Below the floor of a vegetable peeler, one bracket carries bearing housing and motor in the dry part of the drum. The datum is the disc shaft's axis and the housing's top face; +x points to the motor.
- It hangs on four M6 studs under the floor, at x -64 and 108, y ±54. Each has a weld collar at its root, 7.5 mm wide and 1 mm high. The floor's underside there lies at z -12. The housing, not the studs, sets the position.
- Housing: 52 mm barrel, flange underside at -12, four M6 threads on an 80 mm circle at 45°.
- Motor plate: top at -76, held by M6 screws at x 54 and 98, y ±85. It must be pushed outward to tension the belt, by M6 screws at z -90, y ±85, that bear on it at x 28.
- Pulley with belt turns to radius 64, from -40 down.
- A 5 mm tube leaves the housing toward -x and turns down at x -72.
- Room for a 40 x 70 mm capacitor with M8 stud.
- Drum radius 156 mm. Motor 6 kg, belt 500 N. 2,000 yearly, all work from below.

This bracket stays dry, so 3 mm galvanised steel, laser cut and folded, is enough.

The section is a hat. Its web lies under the floor and the housing's flange. Two walls, 134 mm apart inside, drop beside the pulley and leave the belt about 3 mm a side. Two rails turn outward at z -76, and the motor's plate is clamped under them. The walls make the sheet stiff against belt pull.

The studs should carry the base but not pull the housing off centre. Stud holes of 8 mm would not ensure that: they would leave only 0.25 mm round the weld collars, while the barrel's 52.4 mm hole already lets the base sit 0.2 mm off. The remaining 0.05 mm is too little for the error in placing welded studs. The stud holes are therefore 9 mm wide, which leaves 0.75 mm round the collars, and so 0.55 mm for that error; a 12 mm washer still covers them. The 52.4 mm hole clears the barrel.

Threads in 3 mm sheet would be short, so the rails and two bent lugs have 8.7 mm holes for clinch nuts. Tension screws in the lugs push the motor outward, and they and the clamp screws are reached from below. A shelf on one side takes the capacitor. A notch, 10 mm wide, clears the tube. The farthest corner lies at radius 152 mm.

CAD program (OpenSCAD, mm):

```openscad
// Drive base. A hat section: the motor's plate is clamped under its two rails, from below.

$fn = 96;
eps = 0.01;

M6_HOLE = 6.6;
CLINCH_HOLE = 8.7;
GUTTER_Z = 325;
CROWN_Z = 337;
STUDS = [for (x = [-64, 108], y = [-54, 54]) [x, y]];
STUD_HOLE = 9; // clears the 7.5 mm weld collars, with room for the studs' placing error
FLANGE_T = CROWN_Z - GUTTER_Z;
FLANGE_PCD = 80;
BARREL_D = 52;
MOTOR_Z = -79;
PLATE_T = 3;
PLATE_BEND = 3;
BASE_HALF = 70;
BASE_FROM = -76;
BASE_TO = 118;
BASE_DOWN = -64;
RAIL_FROM = 20;
CLAMP_X = [54, 98];
CLAMP_Y = 85;
LUG_W = 20;
BASE_LUG_X = 10;
TENSION_Z = -90;
NOTCH_L = 24;
NOTCH_W = 10;
SHELF_W = 40;
SHELF_TO = -114;
CAPACITOR_Y = -96;
CAPACITOR_HOLE = 8.5;
BARREL_HOLE = BARREL_D + 0.4;
CAPACITOR_X = BASE_FROM + SHELF_W / 2;
RAIL_Z = MOTOR_Z + PLATE_T;
RAIL_TO = CLAMP_Y + LUG_W / 2;

function polar(r, angle) = [r * cos(angle), r * sin(angle)];

// Sheet with one square bend, from its outside corner to the ends of its two legs.
module bent_sheet(corner, end, length) {
    dx = sign(end.x - corner.x);
    dy = sign(end.y - corner.y);
    outside = PLATE_BEND + PLATE_T;
    centre = corner + outside * [dx, dy];
    step = 360 / $fn;
    linear_extrude(length)
        polygon([
            [end.x, corner.y],
            for (a = [0 : step : 90]) centre - outside * [dx * sin(a), dy * cos(a)],
            [corner.x, end.y],
            [corner.x + dx * PLATE_T, end.y],
            for (a = [90 : -step : 0]) centre - PLATE_BEND * [dx * sin(a), dy * cos(a)],
            [end.x, corner.y + dy * PLATE_T]
        ]);
}

BASE_SCREWS = [for (a = [45 : 90 : 315]) polar(FLANGE_PCD / 2, a)];
WALL_IN = BASE_HALF - PLATE_T;
CLAMPS = [for (x = CLAMP_X, y = [-CLAMP_Y, CLAMP_Y]) [x, y]];
WEB_HOLES = [
    [0, 0, BARREL_HOLE],
    for (p = BASE_SCREWS) [p.x, p.y, M6_HOLE],
    for (p = STUDS) [p.x, p.y, STUD_HOLE]
];

module wall() {
    translate([BASE_FROM, 0, 0])
        rotate([90, 0, 90])
            bent_sheet([BASE_HALF, -FLANGE_T], [-eps, BASE_DOWN], BASE_TO - BASE_FROM);
}

module rail() {
    translate([RAIL_FROM, 0, 0])
        rotate([90, 0, 90])
            bent_sheet([WALL_IN, RAIL_Z], [RAIL_TO, BASE_DOWN + eps], BASE_TO - RAIL_FROM);
}

// tension lug, bent down from the rail's inner edge
module lug() {
    translate([0, CLAMP_Y + LUG_W / 2, 0])
        rotate([90, 0, 0])
            bent_sheet(
                [BASE_LUG_X, RAIL_Z + PLATE_T],
                [RAIL_FROM + eps, TENSION_Z - LUG_W / 2],
                LUG_W
            );
}

module half_base() {
    wall();
    rail();
    lug();
}

// shelf for the capacitor
module shelf() {
    translate([BASE_FROM, 0, 0])
        rotate([90, 0, 90])
            bent_sheet([-WALL_IN, RAIL_Z], [SHELF_TO, BASE_DOWN + eps], SHELF_W);
}

difference() {
    union() {
        half_base();
        mirror([0, 1, 0]) half_base();
        shelf();
    }

    for (h = [
        each WEB_HOLES,
        [CAPACITOR_X, CAPACITOR_Y, CAPACITOR_HOLE],
        for (p = CLAMPS) [p.x, p.y, CLINCH_HOLE]
    ])
        translate([h.x, h.y, 2 * TENSION_Z])
            cylinder(d = h.z, h = -2 * TENSION_Z);

    for (y = [-CLAMP_Y, CLAMP_Y])
        translate([0, y, TENSION_Z])
            rotate([0, 90, 0])
                cylinder(d = CLINCH_HOLE, h = RAIL_FROM);

    // notch for the weep tube
    translate([BASE_FROM, 0, -2 * FLANGE_T])
        linear_extrude(2 * FLANGE_T)
            hull()
                for (s = [-1, 1])
                    translate([s * (NOTCH_L - NOTCH_W / 2), 0])
                        circle(d = NOTCH_W);
}
```
